When the mower stalls on a bank, someone hooks a winch to its tail. We need the eye for that hook, on the machine's centreline.

Measure from the lower front end of the bumper's slanting underside, which is 356 mm above the ground.
- From there the bumper's face rises rearward at 37.6 degrees for 49 mm.
- The chassis' rear floor has its underside's rear end 4 mm ahead and 16 mm above. It falls forward from there at 20 degrees.
- Use both faces to carry the load.

The pull is 17 kN, straight rearward. Hooks and shackles up to 40 mm thick must pass, behind the bumper's rearmost edge or below it. Stay at least 250 mm above the ground. It lives in mud and gets knocked. One per machine, 60 a year.

A single upright plate can follow both faces, so I cut the eye and its foot in one piece from 15 mm S355. The top edge lies on the bumper's slant for 42 mm and on the rear floor for 90 mm. Welds there share the pull between the two.

The hole is 46 mm, for 40 mm hooks with some room. Its centre is 46 behind and 38 below the datum, where a hook swings free of the bumper. At least 19 mm of metal surrounds it. Counting only that width on both sides, 17,000 / (2 x 19 x 15) gives 30 MPa, which leaves plenty for jerks and worn edges.

The outer corners have radii of 30 and 40 mm, and the lowest edge is 276 mm above the ground. Laser cutting makes the whole shape, hole included.

The part in build123d (millimetres):

```python
"""Tow eye, drawn in side view: x runs forward and y up from the ground, with the brief's datum at (14, 356); z runs across the machine from its centreline."""

import math
from build123d import *

def polar(centre, radius, angle):
    return centre[0] + radius * math.cos(math.radians(angle)), centre[1] + radius * math.sin(math.radians(angle))


def heading(a, b):
    return math.degrees(math.atan2(b[1] - a[1], b[0] - a[0]))


BEAM_Z = 202
SLEEVE = 110
TUB_T = 6
TUB_BACK = 330
FLOOR = BEAM_Z + SLEEVE / 2
FLOOR_TOP = FLOOR + TUB_T
TAIL = (20, 378)  # where the rising rear floor ends
BUMPER = [(66, 456), (-5, 456), (-25, 386), (14, 356)]
TOW_EYE, TOW_T = (-32, 318), 15


def rounded(corners):
    """The closed line through (point, radius) corners."""
    edges, ends = [], []
    for k, (point, radius) in enumerate(corners):
        back, on = (corners[k - 1][0] - point).normalized(), (corners[(k + 1) % len(corners)][0] - point).normalized()
        half = math.acos(back.dot(on)) / 2
        reach = radius / math.tan(half) if radius else 0
        ends.append((point + back * reach, point + (back + on).normalized() * (radius / math.sin(half) - radius) if radius else None, point + on * reach))
    for k, (start, middle, end) in enumerate(ends):
        if (start - ends[k - 1][2]).length > 1e-6:
            edges.append(Edge.make_line(ends[k - 1][2], start))
        if middle is not None:
            edges.append(Edge.make_three_point_arc(start, middle, end))
    return Wire(edges)


def outline(points):
    """A face for a sketch, through (u, v) or (u, v, radius) corners."""
    return Face(rounded([(Vector(*p[:2]), p[2] if len(p) > 2 else 0) for p in points]))


def holes(points, diameter):
    """Cuts round holes out of the open sketch."""
    with Locations(*[p[:2] for p in points]):
        Circle(diameter / 2, mode=Mode.SUBTRACT)


def flat_plate(points, thickness, *hole_groups):
    """A flat piece about its middle plane, with groups of (places, diameter) holes."""
    with BuildPart() as plate:
        with BuildSketch():
            add(points if isinstance(points, Face) else outline(points))
            for places, diameter in hole_groups:
                holes(places, diameter)
        extrude(amount=thickness / 2, both=True)
    return plate.part


lip, chin = BUMPER[3], polar(BUMPER[3], 42, heading(BUMPER[3], BUMPER[2]))
floor = [polar(polar(TAIL, k, heading(TAIL, (TUB_BACK, FLOOR_TOP))), TUB_T, heading(TAIL, (TUB_BACK, FLOOR_TOP)) - 90) for k in (110, 20)]

result = flat_plate([(TOW_EYE[0] - 42, TOW_EYE[1] + 30, 30), (TOW_EYE[0] - 42, TOW_EYE[1] - 42, 40), (TOW_EYE[0] + 40, TOW_EYE[1] - 42, 40), *floor, (lip[0] + 10, lip[1] - 2), lip, chin], TOW_T, ([TOW_EYE], 46))
```
